A servo's underside needs a lid that shields its circuit board and passes a 41 x 20.5 mm panel cut-out. From the base plane and the output axis, x toward the cable, the case above ends at z = 5.2 with a 40.4 x 20.2 mm outline centred on x = -10, and has a rebate 0.75 mm deep inside its walls. Four 2 mm screws enter from below at x = -27.6 and 7.6, y = ±7.5; their heads, 4.3 mm wide and 1.2 mm high, mustn't stand proud. The board's underside is at z = 2.5, with solder legs down to 1.9, a trimmer at x = -25 down to about 1.2, and one joint near a corner at x = 4.6, y = -4.6. A 2 mm foam pad at x = -19.85 must be squeezed against the board. The lower half of a 5.8 x 3.2 mm cable grommet, centred at z = 5.2, sits in the end wall. The lid should catch the board in a knock. We need 100,000 a year.

I mould a shallow tray in glass-filled nylon with a straight pull, parted at the seam. The floor is 1.1 mm thick, which leaves 0.8 mm under the legs and squeezes the foam from 2 to 1.4 mm.

Each corner is relieved 1.3 mm deep, so the screw heads stay 0.1 mm inside the base plane. The material over these reliefs forms four ledges inside, at z = 2.3. They lie 0.2 mm under the board: clear in normal use, but there to catch it in a knock. The joint near the corner would land first, so a scallop clears it, and a well 0.3 mm deep gives the trimmer room.

Lips 0.6 mm high enter the rebate and align the seam. The rim is a little smaller than the case above, and below z = 2.9 the sides lean in at 14°, which helps the base find the cut-out. A notch in the end wall takes the grommet's lower half.

CAD program (build123d, mm):

```python
"""Bottom cover."""

from math import radians, tan
from build123d import *

CASE_L, CASE_W, CASE_R = 40, 19.8, 0.5      # at the tabs; for the standard 41 x 20.5 servo cut-out
CASE_X = -10                                # middle of the case
WALL = 1.3
FLOOR = 1.1
DRAFT = 0.6
Z_SEAM = 5.2
Z_TAB = 26.6
FLARE = (Z_TAB - Z_SEAM) * tan(radians(DRAFT))
BLEND = 0.3
LIP_H = 0.6
LIP_INSET = 0.68
LIP_END = 5.2
LIP_LEAD = 8
BASE_DRAFT, BASE_R, Z_TAPER, BASE_STEP = 14, 1, 2.9, 0.1
RELIEF, RELIEF_DEPTH, RELIEF_R, RELIEF_WALL = 5, 1.3, 2.6, 1
SCREW_INSET = 2.4
POST_D = 4.2
CLEAR_D = 2.25
SCREWS = [(CASE_X + i * (CASE_L / 2 - SCREW_INSET), j * (CASE_W / 2 - SCREW_INSET)) for i in (-1, 1) for j in (-1, 1)]
Z_LEDGE = RELIEF_DEPTH + RELIEF_WALL
ZIP_X, ZIP_Y, ZIP_PITCH = -2.35, -3.3, 1.27             # the controller's 14-pin zig-zag body
ZIP_PINS = [(ZIP_X + (k - 6.5) * ZIP_PITCH, ZIP_Y + (ZIP_PITCH if k % 2 else -ZIP_PITCH)) for k in range(14)]
TRIMMER_X, TRIMMER_WELL, TRIMMER_WELL_DEPTH, JOINT_ROOM_D = -25, (4, 5), 0.3, 2
Z_LEAD = 5.2
NECK_W = 5.8
NECK_H = 3.2
WALL_X = CASE_X + CASE_L / 2 + FLARE


def up(z):
    return Plane.XY.offset(z)


def down(z):
    return Plane((0, 0, z), x_dir=(1, 0, 0), z_dir=(0, 0, -1))


def outline(inset=0.0, radius=CASE_R):
    """The plan of the case, drawn in by inset."""
    with BuildSketch() as plan:
        with Locations((CASE_X, 0)):
            RectangleRounded(CASE_L - 2 * inset, CASE_W - 2 * inset, radius)
    return plan.sketch


def corner_blocks(size, radius):
    """A square in each corner of the case, size in from both sides, with its inner corner rounded."""
    with BuildSketch() as blocks:
        with Locations((CASE_X, 0)), GridLocations(CASE_L, CASE_W, 2, 2):
            RectangleRounded(2 * size, 2 * size, radius)
    return blocks.sketch


def room(inset):
    """The plan inside the walls, which leaves a screw post in each corner."""
    with BuildSketch() as plan:
        add(outline(inset))
        add(corner_blocks(SCREW_INSET + POST_D / 2, POST_D / 2), mode=Mode.SUBTRACT)
        fillet([v for v in plan.vertices() if min(CASE_L / 2 - abs(v.X - CASE_X), CASE_W / 2 - abs(v.Y)) < inset + 0.1], 2 * BLEND)
    return plan.sketch


def lips(inset, gap=0.0):
    """Strips along the inner half of the walls, which stop short of the corner posts; gap breaks them on three sides of the output."""
    with BuildSketch() as strips:
        add(outline(inset + LIP_INSET))
        add(outline(inset + WALL), mode=Mode.SUBTRACT)
        add(corner_blocks(LIP_END, CASE_R), mode=Mode.SUBTRACT)
        if gap:
            Rectangle(gap, CASE_W, mode=Mode.SUBTRACT)
            Rectangle(CASE_W, gap, mode=Mode.SUBTRACT)
    return strips.sketch


def turned(points, x=0.0, y=0.0):
    """A solid of revolution from (radius, z) points, about the upright through x, y."""
    with BuildPart() as solid:
        with BuildSketch(Plane.XZ):
            Polygon(points, align=None)
        revolve(axis=Axis.Z)
    return solid.part.moved(Location((x, y, 0)))


def drafted(plan, start, end, angle=DRAFT, blend=0.0):
    """The plan extruded from z = start to z = end; its sides lean in on the way by the draft angle, and blend rounds the far edges."""
    neutral = up(start) if end > start else down(start)
    with BuildPart() as prisms:
        for face in plan.faces():
            with BuildPart() as prism:
                extrude(up(start) * face, abs(end - start), dir=neutral.z_dir)
                draft(prism.faces().filter_by(Plane.XY, reverse=True), neutral, angle)
                if blend:
                    fillet(prism.edges().group_by(Axis.Z)[-1 if end > start else 0], blend)
    return prisms.part


def boss(d, start, end, angle=DRAFT, x=0.0, y=0.0):
    """A round boss or hole, d across at z = start, which narrows toward z = end."""
    return turned([(0, start), (d / 2, start), (d / 2 - taper(abs(end - start), angle), end), (0, end)], x, y)


def notch_plan():
    """Where the strain relief passes the end wall."""
    with BuildSketch() as plan:
        with Locations((WALL_X, 0)):
            Rectangle(4 * WALL, NECK_W + 0.1)
    return plan.sketch


def taper(length, angle=DRAFT):
    return length * tan(radians(angle))


def joint_room():
    """The scallop in a ledge of the bottom cover that clears the solder joint of the controller's pin 13."""
    return boss(JOINT_ROOM_D, Z_LEDGE, FLOOR, BASE_DRAFT, *ZIP_PINS[12])


rim = BASE_STEP - FLARE
knee = rim + taper(Z_SEAM - Z_TAPER, 1)
with BuildSketch() as sump:
    add(outline(knee + WALL))
    add(corner_blocks(RELIEF + RELIEF_WALL, RELIEF_R + RELIEF_WALL), mode=Mode.SUBTRACT)
with BuildSketch() as well:
    with Locations((TRIMMER_X, 0)):
        RectangleRounded(*TRIMMER_WELL, 2 * BLEND)

with BuildPart() as cover:
    add(drafted(outline(rim, BASE_R), Z_SEAM, Z_TAPER, 1))
    add(drafted(outline(knee, BASE_R - knee + rim), Z_TAPER, 0, BASE_DRAFT))

    # corner reliefs for the screw heads
    add(drafted(corner_blocks(RELIEF, RELIEF_R), 0, RELIEF_DEPTH, 2), mode=Mode.SUBTRACT)

    # tray with a ledge in each corner that catches the board in a knock, lips and screw holes
    add(drafted(room(WALL - FLARE), Z_SEAM, Z_LEDGE, 1), mode=Mode.SUBTRACT)
    add(drafted(sump.sketch, Z_LEDGE, FLOOR, BASE_DRAFT, BLEND), mode=Mode.SUBTRACT)
    add(drafted(lips(-FLARE), Z_SEAM, Z_SEAM + LIP_H, LIP_LEAD))
    with Locations(SCREWS):
        add(boss(CLEAR_D, Z_SEAM, RELIEF_DEPTH), mode=Mode.SUBTRACT)

    # a well under the trimmer and a scallop beside the controller, so that only the bare board lands on the ledges
    add(drafted(well.sketch, FLOOR, FLOOR - TRIMMER_WELL_DEPTH, BASE_DRAFT), mode=Mode.SUBTRACT)
    add(joint_room(), mode=Mode.SUBTRACT)

    # lower half of the strain relief's notch
    add(drafted(notch_plan(), Z_SEAM + LIP_H, Z_LEAD - NECK_H / 2, 1), mode=Mode.SUBTRACT)

result = cover.part
```
